On the left hip of a wearable walking trainer, a flat arm from the back frame has to be held rigidly against the outer face of an 8 mm side plate. Taking the hip axis as datum, the arm is 50 mm high and 10 mm thick, its middle runs 124 mm above the axis, and its front end is 31 mm behind it. The arm has an M5 thread in its top and bottom edges, 38 mm behind the axis. A belt slot in the side plate ends 29 mm behind the axis, the plate itself ends at 65 mm, and it can be drilled to suit in between. Its flat outer face runs from 87 to 163 mm above the axis. The joint must pass 82 N m about the hip axis, and 110 N m that twists the arm along its length when the foot is pushed sideways. It is used indoors, and 100 a year are needed.

I make a saddle that boxes the arm in against the side plate, milled from solid 7075-T6. Its channel is 50.08 mm high, so the arm's edges take the hip torque directly: over 34 mm of length, 6 × 82,000 / (10 × 34²) = 43 MPa.

Four M5 screws come through the side plate into the cheeks, each 31 mm from the group's centre. The torque asks 660 N of each, and 6 kN of preload at a friction of 0.15 holds 900 N. The arm's twist pries the saddle off with 110 N m / 0.055 m = 2 kN, shared by two screws.

The channel is 10.2 mm deep, so that the arm slides in freely. An M5 set screw then presses it on to the plate. Two cross holes let screws into the arm's edges, and a 4 mm rib runs over them. Both cross holes are drilled from one end.

The outer face has no raised pad for the set screw: the 4.8 mm floor gives it six turns, enough to press the arm down.

The part in CadQuery (millimetres):

```python
"""Arm clamp left. X runs to the rear and Y up from the hip axis, and Z outward; the side plate's outer face lies at z = 26."""

import cadquery as cq

ARM_Y = 124
ARM_H = 50
ARM_T = 10
ARM_Z = 26
CLAMP_SPAN, CLAMP_H, CLAMP_T, CLAMP_PIN_X, CLAMP_RIB = (30, 65), 72, 15, 38, (12, 4)
CLAMP_SCREWS, CLAMP_GRUB = [(x, ARM_Y + y) for x in (47.5, 59) for y in (-30.5, 30.5)], (55, 114)
PITCH = {2.5: 0.45, 3: 0.5, 4: 0.7, 5: 0.8, 6: 1, 8: 1.25, 12: 1.75}
CLEAR = {2.5: 2.7, 3: 3.4, 4: 4.5, 5: 5.5, 6: 6.6}


def blind_thread(mouths, z, d, depth):
    """Cutters for blind threads that run up from a height."""
    plane = cq.Workplane("XY", origin=(0, 0, z)).pushPoints(mouths)
    thread = plane.circle(d / 2).extrude(depth)
    core = plane.circle((d - PITCH[d]) / 2).extrude(depth + 2 * PITCH[d])
    return thread.union(core)


def make_arm_clamp_left():
    low, face = ARM_Y - CLAMP_H / 2, ARM_Z + CLAMP_T
    width, middle = CLAMP_SPAN[1] - CLAMP_SPAN[0], sum(CLAMP_SPAN) / 2
    upright = (True, True, False)

    rib = (
        cq.Workplane("XY", origin=(CLAMP_PIN_X, ARM_Y, ARM_Z))
        .box(CLAMP_RIB[0], CLAMP_H, CLAMP_T + CLAMP_RIB[1], centered=upright)
        .edges("|Y and >Z")
        .fillet(CLAMP_RIB[1])
    )
    arm = cq.Workplane("XY", origin=(middle, ARM_Y, ARM_Z)).box(
        width, ARM_H + 0.08, ARM_T + 0.2, centered=upright
    )
    pin = (
        cq.Workplane("XZ", origin=(CLAMP_PIN_X, low, ARM_Z + ARM_T / 2))
        .circle(CLEAR[5] / 2)
        .extrude(-CLAMP_H)
    )
    grub = cq.Workplane("XY", origin=(*CLAMP_GRUB, face)).circle(5 / 2).extrude(-6)

    return (
        cq.Workplane("XY", origin=(middle, ARM_Y, ARM_Z))
        .box(width, CLAMP_H, CLAMP_T, centered=upright)
        .edges("|Z")
        .fillet(1.5)
        .union(rib)
        .cut(arm)
        .cut(blind_thread(CLAMP_SCREWS, ARM_Z, 5, 9.5))
        .cut(pin)
        .cut(grub)
    )


result = make_arm_clamp_left()
```
